Fixed to the floor of a channel in a grinding attachment, this nut turns the rotation of a steel M8 x 0.5 screw into 10 mm of slide travel. The screw's axis runs 17 mm from the floor, which has two 5.5 mm screw holes 13 mm apart along it; the slide's pocket round the nut is 24 mm wide and 27.5 mm high over the floor, and its closed end comes from 26 to within 16 mm of the nut's centre as the slide moves out. A coil spring, 15 mm across, pushes from the nut's other end against the slide with 90 to 170 N, and grinding adds 20 N; oil reaches the thread, wear would spoil the setting, and 100 are needed a year.

Wear decides this part, so it is tin bronze against the steel screw, with a long thread. Its 24 mm hold 48 turns, each with about 6 mm² of flank: (170 + 20) / 292 = 0.65 MPa. At full offset the pocket's closed end still stays 4 mm away.

The spring pushes the nut one way and the screw pulls it back the other way on the same axis. The two forces cancel in the nut, and its fixing carries little more than the 20 N of grinding and the slide's friction. Two M5 threads in the foot are enough. Their drilled holes end 1.7 mm short of the screw's bore.

The block is 20 mm wide and 26 mm high, which leaves 2 mm on each side in the pocket and 1.5 mm at the top. Its end face reaches 9 mm past the axis, so the whole 15 mm spring has a seat. It is sawn from bar, faced, drilled and tapped.

The part in build123d (millimetres):

```python
"""Feed nut, drawn foot up: Z points into the channel's floor, which is at Z = 237, and the screw's axis runs along X at Z = 220."""

from collections import namedtuple
from build123d import *

Drill = namedtuple("Drill", "d depth tap tap_depth cbore cbore_depth csink point", defaults=(0, 0, 0, 0, 0, True))
FLOOR_Z = 237
BODY_END = 242
PILOT_H = 3
FEED_Z = 220
FEED_D = 8
NUT_L, NUT_W, NUT_Z, NUT_SCREW_X, FEED_TAP = 24, 20, 211, 6.5, Drill(7.5, 24, FEED_D, 24)
NUT_TAP = Drill(4.2, 10, 5, 8)


def on_face(points, z, up=1):
    """Places on a face at z that looks toward +Z (up = 1) or -Z."""
    return [Plane((x, y, z), z_dir=(0, 0, up)) for x, y in points]


NUT_HOLE_AT, NUT_TAP_AT = (on_face([(-NUT_SCREW_X, 0), (NUT_SCREW_X, 0)], z) for z in (BODY_END + PILOT_H, FLOOR_Z))
FEED_AXIS = Plane((0, 0, FEED_Z), x_dir=(0, 0, 1), z_dir=(1, 0, 0))
FEED_TAP_AT = [FEED_AXIS.offset(NUT_L / 2)]


def turned(corners, mode=Mode.ADD, at=Plane.XY):
    """Revolves what lies between an outline and the axis."""
    corners = [c for k, c in enumerate(corners) if c not in corners[:k]]
    ends = [(0, corners[-1][1]), (0, corners[0][1])]
    with BuildSketch(Plane(at.origin, x_dir=at.x_dir, z_dir=-at.y_dir)) as section:
        Polygon(*[(d / 2, z) for d, z in corners + [e for e in ends if e not in corners]], align=None)
    revolve(section.sketch, Axis(at.origin, at.z_dir), mode=mode)


def bored(corners, at=Plane.XY):
    turned(corners, Mode.SUBTRACT, at)


def rod(d, z0, z1):
    return [(d, z0), (d, z1)]


def drilled(hole, places):
    outline = [(hole.csink, 0), (hole.d, (hole.d - hole.csink) / 2)] if hole.csink else []
    outline += rod(hole.cbore, 0, -hole.cbore_depth) if hole.cbore else []
    for d, depth in ((hole.tap, hole.tap_depth), (hole.d, hole.depth)):
        start = outline[-1][1] if outline else 0
        outline += rod(d, start, -depth) if d and -depth < start else []
    for place in places:
        bored(outline + [(0, -hole.depth - 0.3 * hole.d)] * hole.point, place)


def slab(x, y, z, mode=Mode.SUBTRACT):
    """A block between pairs of coordinates."""
    with Locations((min(x), min(y), min(z))):
        Box(*(abs(b - a) for a, b in (x, y, z)), align=Align.MIN, mode=mode)


with BuildPart() as part:
    slab((-NUT_L / 2, NUT_L / 2), (-NUT_W / 2, NUT_W / 2), (NUT_Z, FLOOR_Z), Mode.ADD)
    drilled(FEED_TAP, FEED_TAP_AT)
    drilled(NUT_TAP, NUT_TAP_AT)

result = part.part
```
